- Lines the bore of a hollow, grease-filled reducer and keeps the grease out of it.
- Datum: the reducer's output face; depths are measured into the reducer.
- The output has a 50 mm bore and four M4 threads on a 67 mm circle, at 45°. The pipe turns with it, at up to 15 rpm.
- Above the face, a faceplate leaves a hole 84 mm wide and 14 mm deep.
- Further in, a gear shaft with a 56 mm bore turns round the pipe at another speed and must not touch it.
- A fixed 50 x 68 x 8 mm shaft seal lies from 138 to 146 mm deep.
- No load but the seal's friction.
- Twenty a year.

Grease can escape at two places: between pipe and output, which don't move against each other, and at the fixed seal, where the pipe turns. The first gets an O-ring in a groove 8 mm below the flange; the second needs a round, smooth track. Turning from hollow C45 bar gives both in one piece. At 15 rpm the track runs at only 39 mm/s, so I leave it unhardened.

The outside is 49.96 mm, a close sliding fit in the output, and leaves 3 mm to the gear shaft. The 42 mm bore leaves a 4 mm wall, and 2.5 mm under the groove. The pipe is 150 mm long below its flange, so it passes the seal by 4 mm. A taper at its end has to open the lip during assembly, as the pipe comes in from the grease side. A plain 1 mm lead-in would only narrow the end to 48 mm; a 50 mm seal wants 46.5 mm, or its lip may catch and fold. So the taper is 4 mm long and ends at 46.5 mm; it starts just where the seal ends, and leaves a 2.25 mm wall at the tip.

The flange, 80 x 6 mm, fits inside the faceplate's hole and takes four M4 screws.

CAD program (CadQuery, mm):

```python
"""Centre pipe. Keeps the grease out of the through bore."""

import cadquery as cq


class PIPE:
    d = 50
    bore = 42
    length = 150
    flange = 80
    flange_t = 6
    pcd = 67
    bolts = 4
    groove_z = -8


GROOVE_W = 2.7
GROOVE_H = 1.5
TAPER_D, TAPER_L = 46.5, 4      # end of the pipe, opens the lip of a 50 mm shaft seal
PLAY = 0.04                     # of a pilot, taken off the shaft
CLEAR = {4: 4.5, 5: 5.5, 6: 6.6, 8: 9, 10: 11, 12: 13.5}


def pipe_profile():
    p, r = PIPE, (PIPE.d - PLAY) / 2
    return [(TAPER_D / 2, -p.length), (r, TAPER_L - p.length), (r, p.groove_z - GROOVE_W / 2), (p.d / 2 - GROOVE_H, p.groove_z - GROOVE_W / 2),
            (p.d / 2 - GROOVE_H, p.groove_z + GROOVE_W / 2), (r, p.groove_z + GROOVE_W / 2), (r, 0), (p.flange / 2, 0), (p.flange / 2, p.flange_t)]


part = (
    cq.Workplane("XZ")
    .polyline([(PIPE.bore / 2, -PIPE.length), *pipe_profile(), (PIPE.bore / 2, PIPE.flange_t)])
    .close()
    .revolve(360, (0, 0), (0, 1))
)

screw_holes = (
    cq.Workplane("XY")
    .polarArray(PIPE.pcd / 2, 45, 360, PIPE.bolts)
    .circle(CLEAR[4] / 2)
    .extrude(PIPE.flange_t)
)

result = part.cut(screw_holes)
```
